This pin fastens a side rail of a toy cart to a deck of two bricks, and a child must push it in and pull it out again with 10 to 25 N at each end. Measured from the joint plane, the rail fills 0.1 to 7.9 mm on one side, and the bricks fill 0.1 to 7.9 and 8.1 to 15.9 mm on the other, with a further rail's face at 16.1; each has a 4.9 mm through hole with a recess at both mouths, 6.0 mm across and 0.8 deep, eased to 5.2 mm at the recess floor. The pin must stay with the bricks when the rail is pulled, carries 12.5 N across its axis, lives in classrooms and damp cupboards, and is needed 200,000 times a year.

The pin has to hold by friction and still come out by hand, so I split the work. Ribs of 4.95 mm, 0.05 over the hole, give the friction in every hole. A lip of 5.3 mm at each end gives the click, with 30° ramps on both sides so that it also releases.

The shank is 4.7 mm. A 1.4 mm slot runs 6.4 mm in from each tip, so each finger can give the 0.2 mm that the lip needs. The long end also has a window in its inner module, or the ribs there would sit on a stiff tube.

A collar of 5.8 by 1.7 mm fills the two facing recesses with 0.05 mm of play each side and stops the pin from travelling through. Two module lengths below it and one above mean more ribs in the bricks, so the pin stays there.

It is moulded in acetal, which springs well and hardly swells. A 3 mm bore from both ends keeps the shank's wall under 1 mm. Flats on the collar sink the gate.

The model, in build123d:

```python
"""Long pin. Friction pin of three modules along z; the collar is at the origin and the long end below it."""

import math
from build123d import *

PITCH = 8.0
GAP = 0.2  # between neighbours on the grid
HOLE_D = 4.9
RECESS_DEPTH, HOLE_EASE = 0.8, 0.3  # the ease leads a pin's lip into the hole from either side
SLIT = 1.0  # a slit's width where none is given; this pin's slots and window give their own
CORE_DRAFT = 0.6
PIN_D, PIN_BORE = 4.7, 3.0
PIN_COLLAR_D, COLLAR_FLATS = 5.8, 5.0  # a flat sinks the gate
PIN_RIB_D, PIN_RIB_W, PIN_RIB_L, RIB_RAMP = 4.95, 0.9, 2.0, 1.0  # friction ribs, 0.05 tight in the hole
LIP_D, LIP_LAND = 5.3, 0.1  # over both fingers; the lip is oval and dies away toward the slot, so each finger gives 0.2 to pass a hole
LIP_ANGLE = 30.0  # to the axis, ahead and behind, so that a pin goes in and comes out with 10 to 25 N
PIN_SLOT_W, PIN_SLOT_L = 1.4, 6.4
PIN_WINDOW_L = 6.0  # lets the ribs of a long shank's inner module spring
PIN_PLAY = 0.05  # between a collar, or a lip's ramp, and the floor of its recess
COLLAR_L = GAP + 2 * (RECESS_DEPTH - PIN_PLAY)


def length_of(modules):
    """An element's length for so many steps of the grid."""
    return modules * PITCH - GAP


def pin_bore(low, high):
    """A pin's bore along z: two drafted cores that meet halfway."""
    waist = PIN_BORE / 2 - (high - low) / 2 * math.tan(math.radians(CORE_DRAFT))
    with BuildPart() as bore:
        with BuildSketch(Plane.XZ):
            Polygon((0, low), (PIN_BORE / 2, low), (waist, (low + high) / 2), (PIN_BORE / 2, high), (0, high), align=None)
        revolve(axis=Axis.Z)
    return bore.part


def slit(length, width=SLIT):
    """A round-ended slit that lies along z and goes right through along y."""
    with BuildPart() as cut:
        with BuildSketch(Plane.XZ):
            SlotOverall(length, width, rotation=90)
        extrude(amount=PITCH, both=True)
    return cut.part


def shank(modules):
    """A pin's shank from the grid plane z = 0 upward: friction ribs in every hole it passes, slotted under them, and an oval lip at its end."""
    tip, slope, proud = length_of(modules) + GAP / 2, math.tan(math.radians(LIP_ANGLE)), (LIP_D - PIN_D) / 2
    crown = tip - RECESS_DEPTH + PIN_PLAY + (LIP_D - HOLE_D - HOLE_EASE) / 2 / slope
    middles = [(k + 0.5) * PITCH for k in range(modules)]
    slot, window = slit(2 * PIN_SLOT_L, PIN_SLOT_W), slit(PIN_WINDOW_L, PIN_SLOT_W)
    with BuildPart() as lip:  # each finger's lip has the shank's radius, about an axis that is set outward
        with BuildSketch(Plane.XZ):
            foot, nose = crown - 2 * proud / slope, crown + LIP_LAND
            Polygon((proud, foot), (PIN_D / 2 - proud, foot), (LIP_D / 2, crown), (LIP_D / 2, nose),
                    (LIP_D / 2 - (tip - nose) * slope, tip), (proud, tip), align=None)
        revolve(axis=Axis((proud, 0, 0), (0, 0, 1)))
        split(bisect_by=Plane.YZ.offset(proud))
        mirror(about=Plane.YZ)
    with BuildPart() as ribs:
        with BuildSketch(Plane.XZ):
            for middle in middles:
                start, end = middle - PIN_RIB_L / 2, middle + PIN_RIB_L / 2
                Polygon((0, start - RIB_RAMP), ((PIN_D - GAP) / 2, start - RIB_RAMP), (PIN_RIB_D / 2, start),
                        (PIN_RIB_D / 2, end), ((PIN_D - GAP) / 2, end + RIB_RAMP), (0, end + RIB_RAMP), align=None)
        revolve(axis=Axis.Z)
        with BuildSketch():
            Rectangle(PITCH, PIN_RIB_W, rotation=45)
            Rectangle(PITCH, PIN_RIB_W, rotation=-45)
        extrude(amount=tip, mode=Mode.INTERSECT)
    with BuildPart() as pin:
        Cylinder(PIN_D / 2, crown + LIP_LAND / 2, align=(Align.CENTER, Align.CENTER, Align.MIN))
        add([lip.part, ribs.part])
        with Locations((0, 0, tip)):
            add(slot, mode=Mode.SUBTRACT)
        for middle in middles[:-1]:
            with Locations((0, 0, middle)):
                add(window, mode=Mode.SUBTRACT)
    return pin.part


short, long, bore = shank(1), shank(2), pin_bore(-2 * PITCH, PITCH)
with BuildPart() as pin:
    Cylinder(PIN_COLLAR_D / 2, COLLAR_L)
    Box(PITCH, COLLAR_FLATS, PITCH, mode=Mode.INTERSECT)
    add(short)
    add(long, rotation=(180, 0, 0))  # reaches through both bricks
    add(bore, mode=Mode.SUBTRACT)

result = pin.part
```
